A small toy driver bends at the hips, and this piece links his legs to his body. Taking the waist as datum, the legs have facing holes, 3 mm across and 3 mm deep, on a cross axis 5 mm below it; their inner faces stand 2 mm apart and their round tops have a radius of 3.5 mm. Above, a 5 mm spine tube stands in the middle of the torso's oval hollow, 7 x 11 mm at the waist and 6.9 x 10.9 mm at 4 mm up, and both must hold firmly, while the hips turn lightly by hand and stay where they are put. The torso's foot is an oval of 9.4 x 13.4 mm, and 30,000 drivers are made a year.

Two joints here must turn and two must not. For the legs I put a peg on each side of a 2 mm web. Each peg is slit by 0.5 mm and rubs only on a 1 mm land at its tip, 3.08 mm across. The prongs spring, so the friction stays light whatever the moulding's scatter.

For the body, four posts 4 mm high fill the space between spine tube and torso. They are 0.05 mm tight in all across the hollow, and as much on the tube at their foot; from there their bore widens for draft, and clears the tube by 0.06 mm at the top. Pushing the torso on wedges all three together, without glue.

Between them lies a plate 1.3 mm thick, in the outline of the torso's foot. Its underside is 3.7 mm above the hip axis, so the legs' round tops clear it by 0.2 mm.

It is ABS. Each peg's land stands 0.09 mm a side over the neck behind it, so the mould can't draw along the pegs. Even with the slits empty, the prongs spring only fore and aft, and the land would still catch by 0.07 mm above and below. Two slides, from the front and from behind, must therefore form the pegs, the web and the plate's underside. They part in the plane of the slits, so no seam lies on a land. The mould's upper half forms the posts, and its lower half carries the blades for the slits. As drawn, the web's sides, the plate's underside and the slits have no draft in these directions; each must get half a degree.

The model, in FreeCAD:

```python
"""Hip. Its plate ends at the waist, z = 0; four posts hold the spine tube and the torso."""

import math

import FreeCAD as App
import Part
from FreeCAD import Vector

DRAFT = 0.6  # degrees, on the slits between the posts
LIGHT_GRIP = 0.08  # of the pegs in the legs' holes: 0.02 to 0.17 at the limits
POST_GRIP = 0.05  # on each side of the hip's posts, which are wedged between the spine tube and the torso
LEAD_IN = 0.3
GRID = 15
HALF = GRID / 2
HIP_Z = 7.5
WAIST_Z = 12.5
LEG_R = 3.5
HIP_WEB, HIP_PLATE, HIP_POSTS = 2, 1.3, 4
PEG_D, PEG_L = 3, 2.8
PEG_SLIT, PEG_LAND, PEG_RELIEF = 0.5, 1, 0.05  # slit pegs turn lightly whatever the moulding's scatter
SPINE_D = 5
TORSO = [(0, 4.7, 6.7), (5, 4.5, 6.5), (9, 4.1, 6.1), (11, 3.7, 5), (12, 3.4, 3.8)]  # height, half depth, half width
TORSO_ROOM = [(0, 3.5, 5.5), (4, 3.45, 5.45), (6, 3.3, 3.3), (9, 3, 3.1)]


def turned(points):
    """A solid about z from (radius, height) corners."""
    corners = [Vector(0, r, z) for r, z in points]
    section = Part.Face(Part.makePolygon(corners + corners[:1]))
    return section.revolve(Vector(0, 0, 0), Vector(0, 0, 1), 360)


def oval(z, depth, width):
    """A level ellipse: height, half depth, half width."""
    ellipse = Part.Ellipse(Vector(0, width, z), Vector(-depth, 0, z), Vector(0, 0, z))
    return Part.Wire(ellipse.toShape())


def rectangle(length, width, z):
    """A level rectangle, centred on the z axis."""
    x, y = length / 2, width / 2
    return Part.makePolygon([Vector(-x, -y, z), Vector(x, -y, z), Vector(x, y, z), Vector(-x, y, z), Vector(-x, -y, z)])


def sprung_peg(d, length):
    """Along +z, for a hole of diameter d: two prongs that rub on a land at their tips."""
    r, neck, land = (d + LIGHT_GRIP) / 2, d / 2 - PEG_RELIEF, length - LEAD_IN - PEG_LAND
    peg = turned([(0, 0), (neck, 0), (neck, land - 0.3), (r, land), (r, length - LEAD_IN), (r - LEAD_IN, length), (0, length)])
    slit = Part.makeBox(PEG_SLIT, 2 * d, length, Vector(-PEG_SLIT / 2, -d, 0.2))
    return peg.cut(slit)


def hip_posts():
    rows = [oval(z, depth + POST_GRIP / 2, width + POST_GRIP / 2) for z, depth, width in TORSO_ROOM[:2]]
    posts = Part.makeLoft(rows, True, True)
    posts = posts.cut(Part.makeCone((SPINE_D - POST_GRIP) / 2, SPINE_D / 2 + 0.03, HIP_POSTS))
    spread = 2 * HIP_POSTS * math.tan(math.radians(DRAFT))
    for x, y in ((GRID, 1.2), (1.6, GRID)):
        slit = Part.makeLoft([rectangle(x, y, 0), rectangle(x + spread, y + spread, HIP_POSTS)], True, True)
        posts = posts.cut(slit)
    return posts


SIDES = (-1, 1)  # copies run right, then left

_, depth, width = TORSO[0]
axis = HIP_Z - WAIST_Z

plate = Part.Face(oval(0, depth, width)).extrude(Vector(0, 0, -HIP_PLATE))
outline = [(0, -HIP_PLATE), (HALF, 0.15 - HIP_PLATE), (HALF, 0), (-HALF, 0), (-HALF, 0.15 - HIP_PLATE), (0, -HIP_PLATE)]
section = Part.Face(Part.makePolygon([Vector(-HALF, y, z) for y, z in outline]))
plate = plate.common(section.extrude(Vector(GRID, 0, 0)))

r, y = LEG_R - 0.3, -HIP_WEB / 2
left, right = Vector(-r, y, axis), Vector(r, y, axis)
arc = Part.Arc(left, Vector(0, y, axis - r), right).toShape()
sides = Part.makePolygon([right, Vector(r, y, -0.5), Vector(-r, y, -0.5), left])
web = Part.Face(Part.Wire([arc] + sides.Edges)).extrude(Vector(0, HIP_WEB, 0))

pegs = []
for side in SIDES:
    place = App.Placement(Vector(0, side * HIP_WEB / 2, axis), App.Rotation(Vector(1, 0, 0), -90 * side))
    pegs.append(sprung_peg(PEG_D, PEG_L).transformed(place.toMatrix()))

hip = plate.fuse(web)
for peg in pegs:
    hip = hip.fuse(peg)
hip = hip.fuse(hip_posts()).removeSplitter()

result = hip
Part.show(result)
```
